- Raised top plate of a small walking robot, carrying its computer, a mast and 0.2 kg of equipment (2 N).
- Datum: underside, on the body's centre; +y rear.
- It rests on four posts with M3 studs, 6 mm long, at (±21, 58) and (±21, −65), each closed by a 2.4 mm nut.
- The computer's tray is held by M3 countersunk screws from below at (±20.95, −55.4) and (±24.1, 10.6). The tray's underside lies at z 5.4.
- The mast's foot takes M3 countersunk screws from below at (±8.84, 57.84) and (−8.84, 40.16).
- An upright clip stands in the middle of the front edge, 15 mm wide and 27 mm high above the plate, hooked toward the rear.
- Battery and loose leads lie close underneath, so nothing may project below.
- Indoors, 10 to 30 °C. One is needed a year.

A single plate with a few raised seats is quickest to print, so I make it in carbon-fibre-filled PLA, flat on the bed with the seats upward.

It is 52 × 135 × 3 mm. With 2 N midway between posts 123 mm apart, the stress is (2 × 123 / 4) / (52 × 3² / 6) = 0.8 MPa, so 3 mm is ample. It also leaves room on the 6 mm studs for the nuts.

Four 8 mm spacers rise 2.4 mm to meet the tray at z 5.4. The rear pair stands 24.1 mm out on a plate only 26 mm to its edge. They therefore run the full height from the underside and bulge 2.1 mm past the edge, which keeps material round the countersinks. All seven screws from below are sunk, so no head can rub a lead or the battery.

A hooked clip, 15 mm wide and 27 mm high, stands at the front edge, thickened to 5.8 mm at its root.

CAD program (OpenSCAD, mm):

```openscad
/* Deck. */

$fn = 96;
eps = 0.01;

M3_CLEAR = 3.4;
M3_SINK = 6.9;
POST_AT = [21, 61.5];
DECK_THICK = 3;
DECK_HALF = [26, 67.5];
DECK_Y = -3.5;
CLIP_WIDTH = 15;
CLIP_THICK = 3;
CLIP_HEIGHT = 27;
CLIP_HEAD = 5.5;
CLIP_ROOT = 5.8;
SPACER_D = 8;
SPACER_HEIGHT = 2.4;
COMPUTER_Y = -18;
COMPUTER_HOLES = [for (p = [[20.95, -37.4], [24.1, 28.6]], side = [-1, 1]) [side * p[0], p[1]]];  // BeagleBone pattern
MAST_Y = 49;
MAST_SCREW_R = 12.5;
CORNERS = [[-1, -1], [1, -1], [-1, 1], [1, 1]];

POSTS = [for (c = CORNERS) [c[0] * POST_AT[0], DECK_Y + c[1] * POST_AT[1]]];
MAST_SCREWS = [for (angle = [45, 135, 225]) [MAST_SCREW_R * cos(angle), MAST_Y + MAST_SCREW_R * sin(angle)]];

spacers = [for (p = COMPUTER_HOLES) [p[0], COMPUTER_Y + p[1]]];
front = DECK_Y - DECK_HALF[1];
top = DECK_THICK + CLIP_HEIGHT;

module plate() {
    translate([0, DECK_Y, 0])
        linear_extrude(DECK_THICK)
            offset(r = 1)
                square([2 * DECK_HALF[0] - 2, 2 * DECK_HALF[1] - 2], center = true);
}

module clip() {
    difference() {
        rotate([90, 0, 90])
            linear_extrude(CLIP_WIDTH, center = true)
                polygon([
                    [front, DECK_THICK - eps],
                    [front + CLIP_ROOT, DECK_THICK - eps],
                    [front + CLIP_ROOT, DECK_THICK],
                    [front + CLIP_THICK, top - CLIP_HEAD],
                    [front + CLIP_HEAD, top - CLIP_THICK],
                    [front + CLIP_HEAD, top],
                    [front, top]
                ]);
        translate([0, front + CLIP_HEAD, top])
            cylinder(h = 2 * CLIP_HEAD, r = 2, center = true);
    }
}

// Screw hole from below, countersunk at 90 degrees.
module countersunk_hole() {
    translate([0, 0, -eps]) {
        cylinder(h = DECK_THICK + SPACER_HEIGHT + 2 * eps, d = M3_CLEAR);
        cylinder(h = M3_SINK / 2 + eps, r1 = M3_SINK / 2 + eps, r2 = 0);
    }
}

// The raised plate, underside at z = 0, with spacers for the computer and the clip at its front.
module deck() {
    difference() {
        union() {
            plate();
            for (p = spacers)
                translate(p)
                    cylinder(h = DECK_THICK + SPACER_HEIGHT, d = SPACER_D);
            clip();
        }
        for (p = POSTS)
            translate([p[0], p[1], -eps])
                cylinder(h = DECK_THICK + 2 * eps, d = M3_CLEAR);
        for (p = concat(spacers, MAST_SCREWS))
            translate(p)
                countersunk_hole();  // flush over the battery and the leads
    }
}

deck();
```
